A robot arm's fifth joint needs a housing that carries its gear, motor and electronics and hangs on the joint before it. Sizes in mm from where joint axis z and port axis x cross; angles from x.
- Gear: Ø70, enters at z −47, seats at z −20; six M3 on Ø64, from 30°; encoder lead at 240°.
- Motor: Ø50, z −14.5 to 1.5.
- Board: three M3 standoffs on Ø62 at 60°, 180°, 300°, feet at z 11; motor lead on Ø40 at 120°.
- Brake at 300°: Ø7 bush on Ø40; two M2 screws 19 apart at z 23.
- Cap: Ø76 rim through z 26, rising 20° toward the port.
- Port: neighbour's Ø63.94 spigot, 8.7 long, stops at x 81.2; eight radial M2.5 screws at x 77.3, ±30°, ±67.5°, ±112.5°, ±157.5° from z; cover ring, bore Ø69.2, between x 74.7 and 79.7. Eight wires from the joint before come in through the port, with their plug on, and go up to the board.
- 28 N m peak; splashes; 4,000 a year.

Three openings on two axes, thin walls and many bosses suit die casting in A380. Each opening is formed by a core drawn along its own axis, with 1.5° of draft in the barrel and 0.6° in the port. 

The gear bore is Ø70, which leaves a 3 mm wall under the Ø76 skin. It ends in a ledge with the six M3 threads, and the Ø50 motor seat follows. A 3 mm deck above the motor carries the brake bush, and columns beside it the standoffs; two cast posts lift the solenoid's screws to z 23.

The port's neck has a wall of about 6 mm and meets the barrel in a 6 mm blend. A window in the barrel lets the wires through. The collar is bored Ø64 for the spigot and turned Ø69.2 outside. Its eight holes are countersunk so that the cover ring passes over the heads. At 28 N m the worst screw sees 2 × 28 / (8 × 0.032) = 220 N. The ±30° pair breaks the even pitch, so the joint goes on one way only.

The model, in FreeCAD:

```python
"""Long housing."""

import FreeCAD as App
import Part
from FreeCAD import Vector
from math import cos, radians, sin, tan

WRIST_1 = 126.7
LEAD_IN, EDGE = 0.5, 0.3
STOCK = 0.5
DRAFT, LEAST_DRAFT = tan(radians(1.5)), tan(radians(0.6))
CLEARANCE = {2: 2.2, 2.5: 2.7, 3: 3.4, 4: 4.5, 6: 6.6}

WRIST_BAND_WIDTH = 5
COLLAR_R, COLLAR_BORE, COLLAR_LENGTH, COLLAR_SPIGOT = 34.6, 32, WRIST_BAND_WIDTH + 1.5, 8.7
COLLAR_FLOOR = COLLAR_LENGTH - COLLAR_SPIGOT - 0.5
COLLAR_KEY, COLLAR_SCREW = 30, 2.6  # two screws stand off the even pitch, so that a joint goes on one way only; from the collar's shoulder
COLLAR_ANGLES = [COLLAR_KEY, *[22.5 + 45 * k for k in range(1, 7)], -COLLAR_KEY]
SUNK = 2.5
COUNTERSINK = 5
LOWER_STANDOFF, STUD = 12, 6
PIN = 5
BUSH_SEAT = 6.98
SOLENOID_SCREWS = 19
SOLENOID_POST = 4.8
COLUMN = 6.5


class Small:
    """The three wrist joints."""
    r, port_r, blend = 38, 37.4, 6
    mouth = 47
    long_port = WRIST_1 - mouth - WRIST_BAND_WIDTH
    rim, slant, top = 26, 20, 56.5
    post_r, post_angles = 31, (60, 180, 300)
    shell, sleeve, ledge, ledge_thick, deck, deck_thick, deck_hole = 34.5, 28.2, -20, 5, 11, 3, 11.5
    port_bore, window = 31.6, (26, -12, 25)
    gear_r = 35
    screw, gear_screws, gear_screw_r = 3, [30 + 60 * k for k in range(6)], 32
    stator_r, stack = 25, (-14.5, 1.5)
    star_tip, brake_angle = 17, 300
    lead_r, lead_angle, lead_hole, reader_angle = 20, 120, 6, 240
    board = deck + LOWER_STANDOFF
    ledge_top = ledge + ledge_thick
    pin_r = star_tip + PIN / 2 + 0.5


READER_HOLE = 3.4
ORIGIN, AXIS_Z = Vector(0, 0, 0), Vector(0, 0, 1)


def polar(r, angle, z=0):
    return Vector(r * cos(radians(angle)), r * sin(radians(angle)), z)


def placed(shape, placement):
    return shape.transformed(placement.toMatrix())


def half_section(points):
    """Half section (r, z) of a round piece. A third number breaks that corner: a chamfer, or a radius if negative."""
    corners = [Vector(p[0], 0, p[1]) for p in points]
    edges = []
    last = corners[-1]
    for k, point in enumerate(points):
        corner = corners[k]
        if len(point) == 2:
            edges.append(Part.LineSegment(last, corner).toShape())
            last = corner
            continue
        size = point[2]
        back = (corners[k - 1] - corner).normalize()
        ahead = (corners[k + 1] - corner).normalize()
        half = back.getAngle(ahead) / 2
        length = size if size > 0 else -size / tan(half)
        start, end = corner + back * length, corner + ahead * length
        edges.append(Part.LineSegment(last, start).toShape())
        if size > 0:
            edges.append(Part.LineSegment(start, end).toShape())
        else:
            middle = corner + (back + ahead).normalize() * (-size * (1 / sin(half) - 1))
            edges.append(Part.Arc(start, middle, end).toShape())
        last = end
    return Part.Face(Part.Wire(edges))


def turned(points):
    piece = half_section(points).revolve(ORIGIN, AXIS_Z, 360)
    if piece.Volume < 0:
        piece.reverse()
    return piece


def bores(places, diameter, low, high):
    """Round holes along z at the given places."""
    return [Part.makeCylinder(diameter / 2, high - low, Vector(p.x, p.y, low)) for p in places]


def circle_of(r, angles):
    return [polar(r, a) for a in angles]


def radial(angle, z):
    """A place on the axis of a round wall, its z pointing outward."""
    return App.Placement(Vector(0, 0, z), App.Rotation(AXIS_Z, polar(1, angle - 90), polar(1, angle), "ZXY"))


def collar_holes(port, z, diameter, inner):
    mouth, run_out = COLLAR_R - (COUNTERSINK - diameter) / 2, 1  # the countersink scallops the shoulder, under the slide ring
    hole = turned([(0, inner), (diameter / 2, inner), (diameter / 2, mouth),
                   (COUNTERSINK / 2 + run_out, COLLAR_R + run_out), (0, COLLAR_R + run_out)])
    return [placed(hole, along_port(port) * radial(a, z)) for a in COLLAR_ANGLES]


def along_port(x):
    """A place on the port's axis, its z pointing out of the port."""
    return App.Placement(Vector(x, 0, 0), App.Rotation(AXIS_Z, Vector(0, -1, 0), Vector(1, 0, 0), "ZXY"))


def barrel(j, r):
    """A cylinder up from the cast mouth, its seam away from the port."""
    return Part.makeCylinder(r, 4 * j.r, Vector(0, 0, -j.mouth - STOCK)).rotated(ORIGIN, AXIS_Z, 180)


def housing_skin(j, port):
    """The blended tee as the die forms it, with stock on its mouth and port."""
    boss, length = COLLAR_R, COLLAR_LENGTH
    branch = placed(Part.makeCylinder(j.port_r, port + j.r), along_port(0))
    skin = barrel(j, j.r).fuse(branch).removeSplitter()
    skin = skin.makeFillet(j.blend, [e for e in skin.Edges if not isinstance(e.Curve, (Part.Line, Part.Circle))])
    above = Part.makeBox(8 * j.r, 8 * j.r, 4 * j.r, Vector(-4 * j.r, -4 * j.r, 0))
    skin = skin.cut(placed(above, App.Placement(Vector(0, 0, j.rim), App.Rotation(Vector(0, 1, 0), -j.slant))))
    beyond = [(0, length + STOCK), (boss + STOCK, length + STOCK), (boss + STOCK + 2 * length * DRAFT, STOCK), (2 * j.r, STOCK), (2 * j.r, 2 * j.r), (0, 2 * j.r)]
    return skin.cut(placed(turned(beyond), along_port(port)))


def gear_core(j):
    """The room for gear and motor as cast."""
    low, ledge, stop, ceiling = -j.mouth - 2, j.ledge - STOCK, j.stack[1] - STOCK, j.deck - j.deck_thick
    gear, stator, turns = j.gear_r - EDGE, j.stator_r - EDGE, j.stator_r - 1.2
    return turned([(0, low), (gear, low), (gear - (ledge - low) * DRAFT, ledge, -1), (stator, ledge), (stator - (stop - ledge) * DRAFT, stop),
                   (turns - EDGE, ceiling, -1), (j.deck_hole + EDGE, ceiling), (j.deck_hole, j.deck), (0, j.deck)])


def solenoid_screws(j):
    turn = App.Rotation(AXIS_Z, j.brake_angle)
    return [turn.multVec(Vector(j.pin_r, side * SOLENOID_SCREWS / 2, 0)) for side in (1, -1)]


def deck_bosses(j):
    """Two posts that carry the solenoid."""
    return [Part.makeCone(SOLENOID_POST / 2 + LOWER_STANDOFF * DRAFT, SOLENOID_POST / 2, LOWER_STANDOFF, Vector(p.x, p.y, j.deck))
            for p in solenoid_screws(j)]


def cap_core(j):
    """The room under the cap and the cable way round the motor's sleeve, less the columns for the standoffs."""
    high = j.top + 5
    core = turned([(0, j.deck), (j.sleeve - (j.deck - j.ledge_top) * DRAFT, j.deck), (j.sleeve, j.ledge_top, -1), (j.shell, j.ledge_top, -1),
                   (j.shell + (high - j.ledge_top) * DRAFT, high), (0, high)])
    core = core.rotated(ORIGIN, AXIS_Z, 180)  # the seam runs down into a column
    foot = COLUMN / 2 + (j.deck - j.ledge) * DRAFT
    x = j.stator_r - 2
    outline = [Vector(x, -foot, j.ledge), Vector(x, foot, j.ledge), Vector(x, COLUMN / 2, j.deck), Vector(x, -COLUMN / 2, j.deck)]
    column = Part.Face(Part.makePolygon(outline + outline[:1])).extrude(Vector(j.r - x, 0, 0))
    for angle in j.post_angles:
        core = core.cut(column.rotated(ORIGIN, AXIS_Z, angle))
    return core.removeSplitter()


def window_outline(width, low, high, r, z):
    """A rounded rectangle across the port's axis, its x from low to high."""
    y = width / 2 - r
    centres = [(high - r, y), (low + r, y), (low + r, -y), (high - r, -y)]
    arcs = [Part.ArcOfCircle(Part.Circle(Vector(cx, cy, z), AXIS_Z, r), radians(90 * k), radians(90 * k + 90))
            for k, (cx, cy) in enumerate(centres)]
    edges = []
    for k, arc in enumerate(arcs):
        edges.append(Part.LineSegment(arcs[k - 1].EndPoint, arc.StartPoint).toShape())
        edges.append(arc.toShape())
    return Part.Wire(edges)


def port_core(j, port):
    """The port's bore down to the barrel and the window for the wires."""
    end = port + 10
    width, low, high = j.window
    core = placed(turned([(0, 0), (j.port_bore - end * LEAST_DRAFT, 0), (j.port_bore, end), (0, end)]), along_port(0))
    core = core.cut(barrel(j, j.r + EDGE))
    depth = j.r + 1.5 - j.sleeve
    inset = depth * tan(radians(3))
    window = Part.makeLoft([window_outline(width, low, high, 6, j.r + 2),
                            window_outline(width - 2 * inset, low + inset, high - inset, 6 - inset, j.r + 2 - depth)], True, True)
    return core.fuse(placed(window, along_port(0)))


def housing_casting(j, port):
    casting = housing_skin(j, port)
    for core in (gear_core(j), cap_core(j), port_core(j, port)):
        casting = casting.cut(core)
    return casting.fuse(deck_bosses(j)).removeSplitter()


def housing_bore(j):
    """Gear pilot, ledge, stator seat and its stop, from the mouth inward."""
    return [(j.gear_r + LEAD_IN, -j.mouth), (j.gear_r, LEAD_IN - j.mouth), (j.gear_r, j.ledge), (j.stator_r, j.ledge, LEAD_IN), (j.stator_r, j.stack[1])]


COLLAR_OUTSIDE = [(COLLAR_R - EDGE, COLLAR_LENGTH), (COLLAR_R, COLLAR_LENGTH - EDGE), (COLLAR_R, 0)]
COLLAR_INSIDE = [(COLLAR_BORE + LEAD_IN, COLLAR_LENGTH), (COLLAR_BORE, COLLAR_LENGTH - LEAD_IN), (COLLAR_BORE, COLLAR_FLOOR)]
MOUTH_CHAMFER = [(Small.r - LEAD_IN, -Small.mouth), (Small.r + LEAD_IN, 2 * LEAD_IN - Small.mouth)]
j = Small
port = Small.long_port

piece = housing_casting(j, port)
piece = piece.cut(turned([(0, -j.mouth - 2), (j.r + 4, -j.mouth - 2), (j.r + 4, -j.mouth), *housing_bore(j), (0, j.stack[1])]))
waste = turned([(0, COLLAR_FLOOR), *COLLAR_INSIDE[::-1], *COLLAR_OUTSIDE, (j.r + 3, 0), (j.r + 3, COLLAR_LENGTH + 2), (0, COLLAR_LENGTH + 2)])
piece = piece.cut(placed(waste, along_port(port)))
piece = piece.cut(turned([*MOUTH_CHAMFER, (MOUTH_CHAMFER[1][0], -j.mouth)]))
piece = piece.cut(collar_holes(port, COLLAR_SCREW, CLEARANCE[SUNK], COLLAR_BORE - 1))
piece = piece.cut([
    *bores(circle_of(j.gear_screw_r, j.gear_screws), j.screw, j.ledge, j.ledge_top + 3),
    *bores([polar(j.gear_screw_r, j.reader_angle)], READER_HOLE, j.ledge, j.ledge_top + 3),
    *bores(circle_of(j.post_r, j.post_angles), 3, j.deck - STUD - 1, j.deck),
    *bores([polar(j.pin_r, j.brake_angle)], BUSH_SEAT, j.deck - j.deck_thick - 1, j.deck),
    *bores(solenoid_screws(j), 2, j.board - STUD, j.board),
    *bores([polar(j.lead_r, j.lead_angle)], j.lead_hole, j.deck - j.deck_thick - 1, j.deck),
])

result = piece.removeSplitter()
Part.show(result)
```
